- Stiffens a robot's U-shaped bumper skirt, front and rear: 400 a year.
- Datum: middle of the skirt's outer end face, y inward.
- Skirt: steel strip 1.5 × 59 mm, 571 mm wide, inner corner radius 64.5, legs to y = 414.9.
- Frame ears, 44 mm wide, that may take a knock: end ears at x = ±190, face at y = 31.5; side ears at x = ±269, y = 253.5 to 297.5. The skirt is pulled off along y past the side ears.
- At the rear a battery, 136 mm wide, starts at y = 31.5 and must not be touched.
- Cover screws: M4 with 12 mm washers under their heads, upright, at (±120, 19.5) and (±266, 215.5), scatter 1.5 mm.
- Load: the robot drives squarely against a wall with 800 N.

A thin strip hit from outside needs depth in the direction of the blow. A flat 2 mm steel rib, laser-cut to the skirt's inner outline and welded in, gives it that and a shelf for the cover screws.

Across the end it is 29.5 mm wide, so it meets the ears after 0.5 mm. Past y = 235 it tapers to 14.5 mm, to slide by the side ears. A relief 170 mm wide and 10 mm deep keeps it 10.5 mm off the battery.

At the relief, rib and skirt together have about 249 mm³. The wall's 800 N, spread over the straight front and carried by ears 380 mm apart, makes 32 N·m: 129 MPa. A narrow post in the middle would reach yield near 600 N; I accept a bent skirt there, as it unscrews.

Four 7 mm holes let the M4 screws find their threads.

The model, in CadQuery:

```python
"""Skirt rib. It takes a knock on the bumper to the frame's ears, takes the cover screws, and narrows where it slides past the side ears."""

import cadquery as cq

WIDTH = 580
LENGTH = 840
SKIRT_T = 1.5
SKIRT_INSET = 4.5
SKIRT_CORNER = 66
SEAM = 0.6
PAN_X = 269
PAN_Y = 384
SKIRT_SCREW_Y = 140
EAR_W = 44
EAR_PLAY = 0.5
BEAM_T = 2
BEAM_RELIEF = (170, 10)
LUG_IN = 24
LUG_END_X = 120
LUG_SIDE_Y = 200
COVER_HOLE = 7


def pair(x, y):
    """A point, then its mirror image across x = 0."""
    return [(x, y), (-x, y)]


SKIRT_GAPS = (LENGTH / 2 - SKIRT_INSET - SKIRT_T - PAN_Y, WIDTH / 2 - SKIRT_INSET - SKIRT_T - PAN_X)

SKIRT_W, SKIRT_L = WIDTH - 2 * SKIRT_INSET, LENGTH / 2 - SKIRT_INSET

wide, narrow = (gap - EAR_PLAY for gap in SKIRT_GAPS)
x, end, step = SKIRT_W / 2 - SKIRT_T, SKIRT_L - SEAM, SKIRT_L - SKIRT_SCREW_Y - EAR_W / 2 - 3

opening = (
    cq.Workplane("XY")
    .polyline([
        *pair(wide - x, SKIRT_T + wide),
        (x - wide, step - wide + narrow),
        (x - narrow, step),
        *pair(x - narrow, end),
        (narrow - x, step),
        (wide - x, step - wide + narrow),
    ])
    .close()
    .extrude(BEAM_T)
    .edges("|Z and <Y")
    .fillet(SKIRT_CORNER - SKIRT_T - wide)
)

# clear of the battery
relief = (
    cq.Workplane("XY")
    .center(0, SKIRT_T + wide)
    .rect(BEAM_RELIEF[0], 2 * BEAM_RELIEF[1])
    .extrude(BEAM_T)
    .edges("|Z")
    .fillet(6)
)

result = (
    cq.Workplane("XY")
    .center(0, (SKIRT_T + end) / 2)
    .rect(2 * x, end - SKIRT_T)
    .extrude(BEAM_T)
    .edges("|Z and <Y")
    .fillet(SKIRT_CORNER - SKIRT_T)
    .cut(opening)
    .cut(relief)
    .faces(">Z")
    .workplane(origin=(0, 0, 0))
    .pushPoints(pair(LUG_END_X, SKIRT_L - LENGTH / 2 + LUG_IN) + pair(WIDTH / 2 - LUG_IN, SKIRT_L - LUG_SIDE_Y))
    .hole(COVER_HOLE)
)
```
